This part closes the underside of a small camera quadcopter: it clamps four 5.5 mm thick arm roots from below and carries the nose. Measured from the craft's centre, eight M3 clamp screws pass through it at 15.25 across and 15.25 along, and at 22.2 across and 20.1 along, in all four quarters. Four hexagonal posts, 28 mm long and 5.2 over the corners, stand 12.25 each side at 30 and 69.5 ahead, on M3 screws from below, and must end 27.5 above its top face. Two upright camera plates, 2 mm thick, push in by hand on the posts' lines, with tabs 16 long centred 50 ahead. A 10 mm capacitor stands 29.5 ahead and 3.5 to the right, and its vent opens downward. Each arm lifts with 14.5 N, 83 mm beyond its outer screw. It must be light and insulate 25 V parts; we need 200 a year.

The plate has to clamp, locate and insulate at low mass, so I rout it from 2.5 mm phenolic laminate, which needs no tooling at 200 a year. It runs from 76 mm ahead of the centre to 27 behind, just past the rear clamp screws.

The posts are 28 mm long but must end 27.5 above the face, so each gets a spot face 5.4 across and 0.5 deep. That leaves 2 mm of sheet under the post.

The camera plates' slots are 2.1 wide and 17 long overall, with round ends. The flat sides clear the 2 mm sheet, while the ends bite the tabs' square corners by about 0.2 mm lengthwise, so the plates hold when pushed in. A 7 mm hole under the capacitor lets its vent open.

Three windows on the centre line save mass. The thinnest place is beside the front posts: 1.35 mm is left between hole and edge, and only 0.25 beside the spot face.

The model, in build123d:

```python
"""Lower plate. The origin is the craft's centre, at the plate's underside; the nose points to -y, and the craft's right is -x."""

import math
from build123d import *

MOTOR_X, MOTOR_Y = 90, 67.5
STACK = 30.5 / 2  # board stack, M3 on a 30.5 square
QUARTERS = [(-1, -1), (1, -1), (1, 1), (-1, 1)]
SIDES = (-1, 1)
ARM_ANGLE = math.atan2(MOTOR_Y - STACK, MOTOR_X - STACK)  # each arm points from its stack screw to its motor
ROOT_PITCH = 8.5  # between an arm's two screws
NUT_X, NUT_Y = STACK + ROOT_PITCH * math.cos(ARM_ANGLE), STACK + ROOT_PITCH * math.sin(ARM_ANGLE)
POST_X, POST_NEAR, POST_FAR = 12.25, 30, 69.5
M3_CLEAR = 3.2
LOWER_T = 2.5
ARM_T = 5.5
UPPER_T = 2
CHEEK_T = 2
LOWER_Z = 3  # the underside above the ground; the heights from here to TOP_Z count from the ground, not from the origin
ARM_Z = LOWER_Z + LOWER_T
UPPER_Z = ARM_Z + ARM_T
DECK_Z = UPPER_Z + UPPER_T
POST_LONG = 28
POST_SHORT = 20
TOP_Z = DECK_Z + POST_SHORT  # where the posts must end, level with the short ones on the plate above the arms
SPOT_D, SPOT_DEPTH = 5.4, ARM_Z + POST_LONG - TOP_Z  # spot faces bring all standoffs level
BODY_HALF = 15.2
PLATE_FLANK = [(BODY_HALF, 41, 24), (20.6, 31, 12), (29.5, 22, 3.5), (19, 6, 14), (19, -6, 14), (27.5, -17, 6)]
LOWER_HALF = [(7, 76, 40), (BODY_HALF, 74.5, 3), *PLATE_FLANK, (26.5, -27, 5), (18, -27, 3), (12, -21, 6)]  # here and in PLATE_FLANK y runs toward the nose; lower_outline() turns it over
NOSE_WINDOWS = [(-60, 15, 11), (-43.5, 9, 11), (0, 10, 7)]
WINDOW_R = 1.6
VENT_HOLE = 7  # under the capacitor, so that its vent can open
CHEEK_TABS = (-58, -42)
TAB_PLAY, TAB_BITE = 0.1, 0.55  # the slots clear the sheet's thickness, and their round ends bite each tab's four corners
CAP_AT = (-3.5, -29.5)


def rounded(corners):
    """A face through (x, y, radius) corners."""
    with BuildSketch(mode=Mode.PRIVATE) as sketch:
        with BuildLine():
            FilletPolyline(*[c[:2] for c in corners], radius=[c[2] for c in corners], close=True)
        make_face()
    face = sketch.faces()[0]
    return face if face.normal_at().Z > 0 else -face


def both_sides(half):
    return [*half, *[(-x, y, r) for x, y, r in reversed(half)]]


def window(y, length, width):
    """A six-sided lightening window on the centre line."""
    straight = length / 2 - width * 0.3
    return rounded([(0, y + length / 2, WINDOW_R), (-width / 2, y + straight, WINDOW_R), (-width / 2, y - straight, WINDOW_R),
                    (0, y - length / 2, WINDOW_R), (width / 2, y - straight, WINDOW_R), (width / 2, y + straight, WINDOW_R)])


def square(half, y=0):
    return [(sx * half, y + sy * half) for sx, sy in QUARTERS]


def posts(*ys):
    return [(side * POST_X, y) for y in ys for side in SIDES]


def outer_nuts():
    return [(sx * NUT_X, sy * NUT_Y) for sx, sy in QUARTERS]


def lower_outline():
    return rounded(both_sides([(x, -y, r) for x, y, r in LOWER_HALF]))


def tab_slot(side):
    with BuildSketch(mode=Mode.PRIVATE) as sketch:
        with Locations((side * POST_X, sum(CHEEK_TABS) / 2)):
            SlotCenterToCenter(CHEEK_TABS[1] - CHEEK_TABS[0] - 2 * TAB_BITE, CHEEK_T + TAB_PLAY, rotation=90)
    return sketch.face()


with BuildPart() as part:
    extrude(lower_outline(), LOWER_T)
    extrude([*(window(*w) for w in NOSE_WINDOWS), *map(tab_slot, SIDES)], LOWER_T, dir=(0, 0, 1), mode=Mode.SUBTRACT)
    with Locations(*square(STACK), *outer_nuts()):
        Hole(M3_CLEAR / 2)
    with Locations(*[(x, y, LOWER_T) for x, y in posts(-POST_NEAR, -POST_FAR)]):
        CounterBoreHole(M3_CLEAR / 2, SPOT_D / 2, SPOT_DEPTH)
    with Locations(CAP_AT):
        Hole(VENT_HOLE / 2)

result = part.part
```
